The head of a dough mixer is a folded channel with a 4 mm steel floor. The floor must carry two chain-driven spindles and a fixed kneading bar, and it is too thin for that alone. Design the reinforcement that lies on it.

Datum: the rear spindle's axis; x across, y forward.

- Spindles at y = 0 and 302: housings 76 mm across pass up through the floor, each held from below by four M8 screws on a 96 mm circle at 45 degrees. The screws reach 12 mm above the floor's underside.
- Kneading bar at y = 428: four M10 screws from above on a 64 mm circle at 45 degrees, threaded into its flange below.
- Chain tensioner: M8 screws at (40, 121) and (40.6, 186).
- Switch with M12 x 1 thread at (−30.5, 196).
- Floor slots start 68.5 mm from the centreline, between y = 75 and 127.
- Chain pull: 2.6 kN, 80 mm above the floor's underside.
- 1,000 a year.

One long plate is better than separate pads, because it holds the distance between the spindles and stiffens the floor at every unit. I use S235, 536 x 124 x 8 mm, laser-cut, tapped, welded to the floor and coated with the head.

The chain tries to tip each housing with 2.6 kN x 80 mm, about 210 N m. Across screws 68 mm apart that is 3.1 kN on a pair, or about 1.5 kN each. In the floor alone an M8 would have three turns; here it has the full 8 mm, over six turns, and the screws end flush with the top.

The spindle holes are 76.4 mm, 0.2 mm a side over the housings, so they set the centres. The width of 124 mm leaves 23.8 mm of plate beside them and stays 6.5 mm clear of the floor slots. The bar's holes are 11 mm clearance, since its screws find their thread below. The tensioner and the switch thread straight into the plate.

CAD program (CadQuery, mm):

```python
"""Head bed. The origin is 117 mm behind the rear spindle's axis, at the plate's underside; x across, y forward."""

from math import cos, radians, sin
import cadquery as cq

SKIN = 2
PLATE = 8
BOWL_Y = 545
BOWL_D = 452
RIM_D = 12
BOWL_SWITCH = -7.5  # degrees from the rear of the rim
DRIVE_Y, SPIRAL_Y = 117, BOWL_Y - 126
CLAMP_R = 65
SWING = 32
TOP_SHOE = (40, 238, -13.5)
HOUSING_D = 76
HOUSING_PCD = 96
BREAKER_PCD = 64


def polar(r, angle):
    return r * cos(radians(angle)), r * sin(radians(angle))


def ring(d, count, start=0, y=0):
    """Places on a pitch circle."""
    return [(u, v + y) for u, v in (polar(d / 2, start + 360 * k / count) for k in range(count))]


def span(x0, x1, y0, y1):
    """A rectangle between limits."""
    return cq.Workplane("XY").center((x0 + x1) / 2, (y0 + y1) / 2).rect(x1 - x0, y1 - y0)


def on_arm(shoe, r, angle=0):
    """A place on a tension arm, from its pivot."""
    x, y = polar(r, 90 + shoe[2] + angle)
    return shoe[0] + x, shoe[1] + y


def shoe_screws(shoe):
    """The pivot, and the screw that clamps the arm near the start of its slot."""
    return [shoe[:2], on_arm(shoe, CLAMP_R, SWING / 2 - 3)]


BREAKER_SCREWS = ring(BREAKER_PCD, 4, 45, BOWL_Y)
RIM_R = BOWL_D / 2 + SKIN + RIM_D / 2
RIM_X, RIM_Y = polar(RIM_R, BOWL_SWITCH - 90)
ON_RIM = (RIM_X, RIM_Y + BOWL_Y)

result = (
    span(-62, 62, DRIVE_Y - 60, BOWL_Y + 48)
    .extrude(PLATE)
    .edges("|Z")
    .fillet(10)
    .faces(">Z")
    .workplane(origin=(0, 0, 0))
    .pushPoints([(0, DRIVE_Y), (0, SPIRAL_Y)])
    .hole(HOUSING_D + 0.4)
    .pushPoints(ring(HOUSING_PCD, 4, 45, DRIVE_Y) + ring(HOUSING_PCD, 4, 45, SPIRAL_Y))
    .hole(8)
    .pushPoints(BREAKER_SCREWS)
    .hole(11)
    .pushPoints(shoe_screws(TOP_SHOE))
    .hole(8)
    .pushPoints([ON_RIM])
    .hole(12)  # M12 x 1
)
```
